Between the two top rails of a rover, a removable cover keeps rain and mud off the electronics at the rear.

Datum: the rails' rear foot. Positions are forward / up from the floor, on the rails' axes.

- The 25 mm rails climb from 0 / 368 to 172 / 578, bend with a 50 mm radius, and go on toward 548 / 702. They stand 118 mm each side of the centreline at the foot, and converge by 3.7 degrees each.
- Cross tubes of 22 mm join the rails at 32 and 217 forward. The cover fits between them.
- A strap under the rails at 95 forward has two M5 threads, 72 mm each side, 5 mm deep. Its upper face touches the rails' undersides.
- The cover goes in between the legs of a tube hoop, 193 mm apart.
- The welded frame may be a millimetre out.
- The electronics are themselves sealed or potted.
- The shape will change between batches. Ten a year.

The cover follows two bent rails and will change shape, so a mould would soon be out of date. Printed in PA12, it needs none.

The panel is an arch swept along the rails, from 52 to 203 mm forward, which clears both cross tubes. Its outer radius is 220 mm, and its crown stands 16 mm above the rails' axes and about 22 mm above its own side edges, so water runs off. Walls of 3 mm close the top, sides and ends; the underside is open. What runs off still drips past the rear end and through the gaps beside the rails, which are over 6 mm wide at the rear. So the cover keeps off direct rain and thrown mud, but not every drop; for those, the electronics rely on their own seals.

At the rear it stays 191 mm wide, although the rails spread further, so that it passes between the hoop's legs. Further forward it narrows with the rails and keeps 1.5 mm from them.

Two 18 mm bosses stand on the strap. Each has a 14 mm thick seat under a washer, so an M5 × 20 screw fills the strap's 5 mm thread. The holes are 6.6 mm, so the cover can shift 0.8 mm each way on its screws. Where the frame is a full millimetre out, the 1.5 mm gaps to the rails take the rest.

The model, in build123d:

```python
"""Rear spine: x to the right, y forward, z up from the floor. The rails' rear foot lies at y = 400."""

import math
from build123d import *

WHEELBASE = 1134
SIDES = (-1, 1)
SIDE_X, SIDE_Y, SIDE_YAW = 118, 400, 3.7
LEAD_IN = 0.5  # chamfer on the pegs' ends
CLEAR = {3: 3.4, 4: 4.5, 5: 5.5, 6: 6.6, 8: 9, 10: 10.5, 12: 13}  # ISO 273
X, Y, Z = Vector(1, 0, 0), Vector(0, 1, 0), Vector(0, 0, 1)


def polar(radius, angle, centre=(0, 0)):
    return centre[0] + radius * math.cos(math.radians(angle)), centre[1] + radius * math.sin(math.radians(angle))


def circle_of(pcd, count, start=0, centre=(0, 0)):
    return [polar(pcd / 2, start + 360 * k / count, centre) for k in range(count)]


def side_plane(side):
    """One side of the frame: y runs forward along its rails from the foot of the top rail."""
    return Location((side * SIDE_X, SIDE_Y, 0), (0, 0, side * SIDE_YAW))


def on_side(side, along, z, out=0):
    return (side_plane(side) * Pos(side * out, along, z)).position


def side_x(y):
    return SIDE_X - (y - SIDE_Y) * math.tan(math.radians(SIDE_YAW))


def facing(origin, z_dir, x_dir=None):
    """A place whose z axis points along z_dir."""
    return Plane(origin=origin, x_dir=x_dir, z_dir=z_dir).location


def corners(points, radius, closed=False):
    """Straights and arcs through a line of points; radius is one number, or one for each point."""
    points = [Vector(*p) for p in points]
    radii = radius if isinstance(radius, (list, tuple)) else [radius] * len(points)
    turns = []
    for k, p in enumerate(points):
        if not radii[k] or not closed and k in (0, len(points) - 1):
            turns.append([p])
            continue
        back, on = (points[k - 1] - p).normalized(), (points[(k + 1) % len(points)] - p).normalized()
        half = math.radians(back.get_angle(on)) / 2
        run = radii[k] / math.tan(half)
        turns.append([p + back * run, p + (back + on).normalized() * (radii[k] / math.sin(half) - radii[k]), p + on * run])
    edges = []
    for k, turn in enumerate(turns):
        if len(turn) == 3:
            edges.append(Edge.make_three_point_arc(*turn))
        after = turns[(k + 1) % len(turns)][0]
        if (closed or k + 1 < len(turns)) and (after - turn[-1]).length > 1e-6:
            edges.append(Edge.make_line(turn[-1], after))
    return Wire(edges)


def outline(points, radius=0):
    """A flat face with rounded corners."""
    turning = sum(a[0] * b[1] - a[1] * b[0] for a, b in zip(points, [*points[1:], points[0]]))
    if turning < 0:
        points, radius = points[::-1], radius[::-1] if isinstance(radius, (list, tuple)) else radius
    return Face(corners(points, radius, closed=True))


def rod(diameter, z0, z1):
    return Solid.make_cylinder(diameter / 2, abs(z1 - z0), Plane.XY.offset(min(z0, z1)))


def cut(tool, places):
    """Takes the tool out of the part being built, at each place."""
    add([(p if isinstance(p, Location) else Pos(*p)) * tool for p in places], mode=Mode.SUBTRACT)


def both_sides(points):
    """An outline from its right half."""
    return [*points, *((-x, y) for x, y in points[::-1])]


TUBE_D = 25
TUBE_BEND_R = 50
BOX = 30
RAIL_Z = 232  # middle of the lower rails
RAIL_TOP = RAIL_Z + BOX / 2
TOP_RAIL = [(0, RAIL_TOP), (0, 368), (172, 578), (548, 702), (660, 550), (806, 550), (806, RAIL_TOP)]


def rail_leg(k):
    """Start and direction of one straight of the top rail, in (along, z)."""
    a, b = Vector(*TOP_RAIL[k]), Vector(*TOP_RAIL[k + 1])
    return a, (b - a).normalized()


def rail_at(side, along):
    """Point and direction of the top rail's centre line, between its foot and its crest."""
    a, way = rail_leg(1 if along < TOP_RAIL[2][0] else 2)
    z = a.Y + (along - a.X) * way.Y / way.X
    return on_side(side, along, z), on_side(side, along + way.X, z + way.Y) - on_side(side, along, z)


STRAPS = {"Rear strap": 95, "Middle strap": 270, "Front strap": 411}  # along the side plane
STRAP_SPINE = 40


def strap_place(along):
    """The upper face of a strap, where it lies under both top rails."""
    point, way = rail_at(1, along)
    return facing((0, point.Y, point.Z), (0, -way.Z, way.Y), X) * Pos(0, 0, -TUBE_D / 2)


def strap_screws(along, out):
    return [(s * round(rail_at(1, along)[0].X + out), 0) for s in SIDES]


SHELL_WALL = 3
SPINE_SEAT = 14
SHELL_BOSS_D = 18
SHELL_BORE = 12
SHELL_HOLE = 6.6  # under an M5 washer: 0.8 each way for the welded frame's tolerance
PEG_W, PEG_T, PEG_L, PEG_PLAY = 20, 4, 5, 0.6  # the play leaves room for the paint and the printer's scatter
SPINE_PEGS = 40  # x
SPINE_CROWN, SPINE_ARCH, SPINE_GAP = 16, 220, 1.5  # above the rails' middle; radius across; to the rails
SPINE_WIDEST = 530  # behind this y it passes through the hoop
SPINE_PANELS = {"Rear spine": (52, 203), "Middle spine": (231, 398), "Front spine": (398, 582)}  # along the side plane
ANTENNAS = {"Rear antenna": (872, 700, 72), "Front antenna": (906, 711, 88)}  # y, z of the foot, length
ANTENNA_PAD = 14


def peg():
    with BuildPart() as tongue:
        with BuildSketch(Plane.XY.offset(-1)):
            SlotOverall(PEG_W, PEG_T)
        extrude(amount=PEG_L + 1)
        chamfer(tongue.edges().group_by(Axis.Z)[-1], LEAD_IN)
    return tongue.part


def peg_hole():
    with BuildPart() as slot:
        with BuildSketch(Plane.XY.offset(-1)):
            SlotOverall(PEG_W + PEG_PLAY, PEG_T + PEG_PLAY)
        extrude(amount=PEG_L + 2)
    return slot.part


def spine_body(start, end, inset):
    """An arch swept along the top rails between two stations, and trimmed to lie between them."""
    def station(along):
        a, way = rail_leg(sum(along > p[0] for p in TOP_RAIL[2:4]) + 1)
        return along, a.Y + (along - a.X) * way.Y / way.X

    line = [station(start), *(p for p in TOP_RAIL[2:4] if start < p[0] < end), station(end)]
    path = corners([(0, *tuple(on_side(1, *p))[1:]) for p in line], TUBE_BEND_R)
    if inset:
        path = path.trim(inset / path.length, 1 - inset / path.length)
    up = X.cross(path % 0)
    with BuildSketch(Plane(path @ 0, x_dir=X, z_dir=X.cross(up))) as arch:
        with Locations((0, SPINE_CROWN - SPINE_ARCH)):
            Circle(SPINE_ARCH - inset)
        with Locations((0, -TUBE_D / 2 - (inset > 0))):
            Rectangle(2 * SIDE_X - 20, 50, align=(Align.CENTER, Align.MIN), mode=Mode.INTERSECT)
    plan = [(side_x(max(y, SPINE_WIDEST)) - TUBE_D / 2 - SPINE_GAP - inset, y) for y in (SIDE_Y, SPINE_WIDEST, WHEELBASE)]
    with BuildPart() as body:
        sweep(arch.sketch, path)
        extrude(outline(both_sides(plan)), 800, mode=Mode.INTERSECT)
    return body.part


def spine_pegs():
    """Where the front panel's pegs enter the middle one."""
    seam = strap_place(SPINE_PANELS["Front spine"][0])
    return [seam * facing((s * SPINE_PEGS, 0, TUBE_D / 2 - 2), -Y, X) for s in SIDES]


HEX = {4: (7, 2.8, 3.2, 5), 5: (8, 3.5, 4.7, 6.2), 6: (10, 4, 5.2, 7), 8: (13, 5.3, 6.8, 9.2), 10: (16, 6.4, 8.4, 11.4), 12: (18, 7.5, 10.8, 14.4), 16: (24, 10, 14.8, 19.6)}  # across flats, head, nut, lock nut


def hexagon(flats, z0, z1):
    return Solid.extrude(Pos(0, 0, z0) * outline(circle_of(flats / math.cos(math.pi / 6), 6)), Z * (z1 - z0))


name = "Rear spine"
strap_name = "Rear strap"

start, end = SPINE_PANELS[name]
seats = [strap_place(STRAPS[strap_name]) * Pos(*p) for p in strap_screws(STRAPS[strap_name], -STRAP_SPINE)]
pads = [(0, y, z) for y, z, _ in ANTENNAS.values() if start < y - SIDE_Y < end]
with BuildPart() as room:
    add(spine_body(start, end, SHELL_WALL))
    cut(rod(SHELL_BOSS_D, -2, 40), seats)
with BuildPart() as panel:
    add(spine_body(start, end, 0))
    add(room.part, mode=Mode.SUBTRACT)
    cut(rod(SHELL_HOLE, -1, 40) + rod(SHELL_BORE, SPINE_SEAT, 40), seats)
    if name == "Front spine":
        add([place * peg() for place in spine_pegs()])
    if name == "Middle spine":
        cut(peg_hole(), spine_pegs())
    for p in pads:
        add(Pos(*p) * rod(18, -ANTENNA_PAD - 8, 0))
        cut(rod(CLEAR[6], -30, 0) + hexagon(HEX[6][0] + 0.4, -30, -ANTENNA_PAD), [p])  # the pocket holds the nut

result = panel.part
```
